Each propeller of a small twin-hulled boat turns behind a narrow stern post, under the overhanging hull. This housing surrounds it, carries a guard plate and continues the hull's lines. Datum: the shaft's axis at the post's after face.

- Post: 14 mm wide, with M3 threads 16 mm above and below the axis. A tube of 8 mm stands out 2 mm from it.
- Hull section to follow: flat keel 30 mm wide, 26 mm below the axis; 45° up to 50 mm wide; then nearly upright to 55 mm wide at the overhang, 26 mm above the axis. The corners at keel and chine are rounded to 8 mm.
- Propeller: 30 mm across, from 6 to 19 mm aft.
- Guard plate: 1 mm thick, 2.4 mm inside the hull section; 2.2 mm tapping screws at (±22.3, 12) and (0, -21.2).
- Nothing may stand further aft than 25 mm.
- Water must reach the propeller ahead and astern; fingers must not.
- Fresh water, weed, knocks on the bank. 120 a year.

The propeller's disc is 707 mm², and the inlets must not choke it. The mouth faces ahead on both sides of the post. Bars of 1.4 mm at 7 mm pitch leave gaps of 5.6 mm and about 1,250 mm² open. Eighteen slots, 4 x 9 mm, in sides and keel add nearly 600 mm² and let water in if weed covers the mouth.

The shell is 2 mm thick and 23 mm long, so the guard's screw heads stay within the 25 mm. A strip across the post takes the two M3 screws and clears the tube by 0.2 mm all round. The top stops 0.2 mm below the overhang.

Three bosses for the guard are joined to the walls and end 1 mm short of the rim, so the plate lies flush. The lowest clears the blade tips by 3.9 mm. The after rim is rounded.

ABS is printed standing on the grille, with the slots upright. The bosses begin 14 mm up and jut as much as 5 mm from the walls, so each is printed on a support, which is broken out through the open after end. Layers of 0.2 mm put the guard's seats exactly on a layer.

The model, in build123d:

```python
"""Pod. Its origin lies on the shaft line, at the stern post; z runs aft."""

import math
from build123d import *

BEAM = 262
WALL = 2
HULL_X, KNUCKLE_Z, SIDE_LEAN = 100.5, 100.5, 3.4
HULL_W = BEAM - 2 * HULL_X
KEEL_W, CHINE_R = 30, 8
POST_W = 14
SHAFT_Z = 26
TUBE_D = 8
POD_Z = 52
POD_L = 23
POD_GAP = 0.2
POD_R = 1  # the rim round the guard plate
POD_SCREWS = [(0, 16), (0, -16)]  # from the shaft
INTAKE_W, INTAKE_L, INTAKE_AT, INTAKE_PITCH = 4, 9, 8.5, 6.5  # water inlets
GRILLE_BAR, GRILLE_PITCH = 1.4, 7  # the pod's mouth faces ahead on both sides of the stern post
GUARD_T = 1
GUARD_SCREWS = [(22.3, 12), (-22.3, 12), (0, -21.2)]
GUARD_BOSS_D = 4.4
GUARD_BOSS_L = 8
GUARD_PILOT_D = 1.7
CLEAR = {2: 2.4, 2.5: 2.9, 3: 3.4, 4: 4.5}


def tan(angle):
    return math.tan(math.radians(angle))


def both_sides(half):
    return [*half, *[(-x, y) for x, y in reversed(half)]]


def half_width(z):
    return HULL_W / 2 - (KNUCKLE_Z - z) * tan(SIDE_LEAN)


def hull_section(inset, top, plane):
    """One hull's cross-section about its keel, up to the height top."""
    keel = KEEL_W / 2 - inset * tan(22.5)
    chine_z = inset + (half_width(inset) - inset - keel) / (1 - tan(SIDE_LEAN))
    side = [(HULL_W / 2 - inset, KNUCKLE_Z), (HULL_W / 2 - inset, top)] if top > KNUCKLE_Z else [(half_width(top) - inset, top)]
    with BuildSketch(plane, mode=Mode.PRIVATE) as section:
        Polygon(*both_sides([(keel, inset), (half_width(chine_z) - inset, chine_z), *side]), align=None)
        fillet(section.vertices().filter_by(lambda v: v.Y < chine_z + 1), CHINE_R - inset)
    return section.sketch


keel, top = Plane((0, -SHAFT_Z, 0)), POD_Z - POD_GAP
with BuildPart() as pod:
    extrude(hull_section(0, top, keel), POD_L)
    fillet(pod.edges().group_by(Axis.Z)[-1].sort_by(Axis.Y)[:-1], POD_R)
    extrude(hull_section(WALL, POD_Z, keel), POD_L, mode=Mode.SUBTRACT)
    with BuildSketch():  # a strip that lies on the stern post, and bars across the mouth
        Rectangle(POST_W, 2 * POD_Z)
        with GridLocations(0, GRILLE_PITCH, 1, 8):
            Rectangle(HULL_W, GRILLE_BAR)
        add(hull_section(WALL / 2, top, Plane.XY).moved(Pos(0, -SHAFT_Z)), mode=Mode.INTERSECT)
    extrude(amount=WALL)
    with BuildSketch(Plane.YZ):  # inlets in the sides and the keel
        with Locations(*[((k - 1.5) * INTAKE_PITCH - 0.5, INTAKE_AT) for k in range(6)]):
            SlotOverall(INTAKE_L, INTAKE_W, rotation=90)
    extrude(amount=HULL_W, both=True, mode=Mode.SUBTRACT)
    with BuildSketch(Plane.XZ):
        with Locations(*[((k - 2.5) * INTAKE_PITCH, INTAKE_AT) for k in range(6)]):
            SlotOverall(INTAKE_L, INTAKE_W, rotation=90)
    extrude(amount=SHAFT_Z, mode=Mode.SUBTRACT)
    for x, y in GUARD_SCREWS:  # bosses for the guard, each joined to the pod's wall
        outward = math.copysign(90, x) - 90 if x else -90
        with BuildSketch(Plane.XY.offset(POD_L - GUARD_T)):
            with Locations(Location((x, y), outward)):
                Circle(GUARD_BOSS_D / 2)
                Rectangle(GUARD_BOSS_D - 0.6, GUARD_BOSS_D, align=(Align.MIN, Align.CENTER))
        extrude(amount=-GUARD_BOSS_L)
    with Locations(*[(x, y, POD_L - GUARD_T) for x, y in GUARD_SCREWS]):
        Hole(GUARD_PILOT_D / 2, GUARD_BOSS_L - 1)
    with Locations(*POD_SCREWS):
        Hole(CLEAR[3] / 2, WALL + 1)
    Hole(TUBE_D / 2 + 0.2, WALL + 1)

result = pod.part
```
